- Keeps a ball bearing from creeping out of its seat in a robot's wrist.
- The bearing, 15 × 32 × 9 mm, lies flush with the end of a 50 mm spigot. That end face is the datum.
- The spigot enters a pocket of 50.05 mm, 6 mm deep, by 4 mm. The pocket's floor has a 42 mm hole in its middle.
- The bearing's inner ring, 20.4 mm outside, turns with a 15 mm shaft at up to 4,500 rpm. Its outer ring begins at 20.6 mm and stands still.
- Thrust: about 30 N toward the pocket, from a bevel gear.
- The space is closed and lightly greased.
- One for each robot, 20 a year.

Spigot and pocket leave a gap of 2 mm, and a flat ring fills it. Sheet of 1.9 mm leaves 0.1 mm of play, so the spigot's flange still seats fully and the bearing can move no further than that. This holds only at the nominal sizes: such sheet can be about 0.1 mm thicker or thinner, and the pocket's depth and the spigot's length vary too. So before assembly each washer is measured against its own gap, and must be 0.05 to 0.15 mm thinner. One that is too thick is ground down, and one that is too thin is replaced by one from thicker sheet.

The outside is 49.4 mm, which drops into the pocket freely and rests on the floor round its 42 mm hole. The inner hole is 27 mm. It overlaps the outer ring by 2.5 mm all round and clears the turning ring by 3.3 mm.

With 30 N the ring hardly bends, so plain DC01 is enough. No screw is needed, as the joint itself traps the washer. It is laser-cut and tumbled, since a burr would use up the 0.1 mm, then oiled rather than painted to hold its thickness.

CAD program (FreeCAD, mm):

```python
"""Bearing washer. Lies between the end of the spigot (ROOT_PILOT), at z = 0, and the pocket's floor, and keeps the bearing in against the thrust of the bevel gear."""

import FreeCAD as App
import Part
from FreeCAD import Vector

T2 = 1.9
ROOT_PILOT = 50


def disc(d, t):
    return Part.makeCylinder(d / 2, t, Vector(0, 0, 0))


t = T2
result = disc(ROOT_PILOT - 0.6, t).cut(disc(27, t))

Part.show(result)
```
